- Joins a probe beam to a linear guide block, so that the beam can slide across the track.
- Datum: the middle of the block's top face; y points outward from the track.
- Block: 27 mm wide, 45.4 mm long in y, with four M3 threads 3.5 mm deep on a 20 × 20 mm square.
- Beam: a square tube, 50 mm wide in y and centred on the datum, lies flat on the saddle. Its screws come down through the tube, and their heads are reached from above.
- Inward, a neighbouring plate comes as close as y = −27.
- The guide rail's outer end can lie as far out as y = 97. Keep it roofed against dripping water.
- Load: half of a 9 kg carriage. A dropped probe can strike downward with about 2 kN.
- 40 a year.

This is a small flat piece with accurate holes, so it is milled from 6061 flat bar, 30 mm wide and 10 mm thick.

The thickness serves two sets of screws. The M3 heads sink 5 mm, which lets the beam lie flat over them. An M3 × 8 screw then has 3 mm in the block's 3.5 mm thread and does not bottom. The beam's two M5 screws get through threads in the full 10 mm. They sit at y = ±16, on the centre line and outside the M3 square, so both sets fit under the tube.

In y the saddle runs from −26 to 106. The inner end passes the neighbouring plate with 1 mm to spare, and the outer end still overhangs the rail by 9 mm at its worst position. A dropped probe only presses the saddle onto the block, so its screws are not stretched by the blow.

The part in build123d (millimetres):

```python
"""Saddle."""

from collections import namedtuple
from build123d import *

SIDES = (-1, 1)  # in y: inward, outward
ENDS = (-1, 1)  # in x: the two ways along the track
X, Y, Z = Vector(1, 0, 0), Vector(0, 1, 0), Vector(0, 0, 1)
BASE = (Align.CENTER, Align.CENTER, Align.MIN)
LEAD_IN = 0.5
PITCH = {3: 0.5, 4: 0.7, 5: 0.8, 6: 1, 8: 1.25, 10: 1.5, 12: 1.75}
TAP_DRILL = {3: 2.5, 4: 3.3, 5: 4.2, 6: 5, 8: 6.8, 10: 8.5}
CLEARANCE = {3: 3.4, 4: 4.5, 5: 5.5, 6: 6.6, 8: 9}
COUNTERBORE = {3: 6, 4: 8, 5: 10, 6: 11, 8: 14}
Hole = namedtuple("Hole", "kind d at way depth sunk head", defaults=(0, 0))


def tapped(m, at, way, depth, kind="tap"):
    return Hole(kind, m, Vector(at), way, depth)


def clear(m, at, way, depth, sunk=0):
    """Clearance hole for a screw, counterbored if sunk."""
    return Hole("drill", CLEARANCE[m], Vector(at), way, depth, sunk, COUNTERBORE[m] if sunk else 0)


def tap_drill_depth(hole):
    return hole.depth + 3 * PITCH[hole.d]


def aim(at, way):
    """The place whose z axis starts at a point and looks one way."""
    way = Vector(way).normalized()
    return Plane(origin=at, x_dir=Y if abs(way.X) > 0.99 else X - way * way.X, z_dir=way).location


def cut_holes(holes):
    for hole in holes:
        with Locations(aim(hole.at, hole.way)):
            Cylinder(hole.d / 2, hole.depth, align=BASE, mode=Mode.SUBTRACT)
            if hole.kind == "tap":
                Cylinder(TAP_DRILL[hole.d] / 2, tap_drill_depth(hole), align=BASE, mode=Mode.SUBTRACT)
            if hole.kind in ("ream", "dowel"):
                Cone(hole.d / 2 + LEAD_IN, hole.d / 2, LEAD_IN, align=BASE, mode=Mode.SUBTRACT)
            if hole.sunk:
                Cylinder(hole.head / 2, hole.sunk, align=BASE, mode=Mode.SUBTRACT)
            elif hole.head:
                Cone(hole.head / 2, hole.d / 2, (hole.head - hole.d) / 2, align=BASE, mode=Mode.SUBTRACT)


def rounded(length, width, radius, z=0, at=(0, 0)):
    with BuildSketch(Plane.XY.offset(z)) as sketch:
        with Locations(at):
            RectangleRounded(length, width, radius)
    return sketch.sketch


GUIDE_BLOCK_HOLES = 20
SADDLE_W, SADDLE_T, SADDLE_Y = 30, 10, (-26, 106)
BEAM_SCREW_Y = 16
SADDLE_BLOCK_HOLES = [clear(3, (e * GUIDE_BLOCK_HOLES / 2, s * GUIDE_BLOCK_HOLES / 2, SADDLE_T), -Z, SADDLE_T, 5) for e in ENDS for s in SIDES]
SADDLE_HOLES = SADDLE_BLOCK_HOLES + [tapped(5, (0, s * BEAM_SCREW_Y, SADDLE_T), -Z, SADDLE_T, "tap through") for s in SIDES]


def saddle_plan():
    return rounded(SADDLE_W, SADDLE_Y[1] - SADDLE_Y[0], 4, at=(0, sum(SADDLE_Y) / 2))


with BuildPart() as saddle:
    extrude(saddle_plan(), amount=SADDLE_T)
    cut_holes(SADDLE_HOLES)

result = saddle.part
```
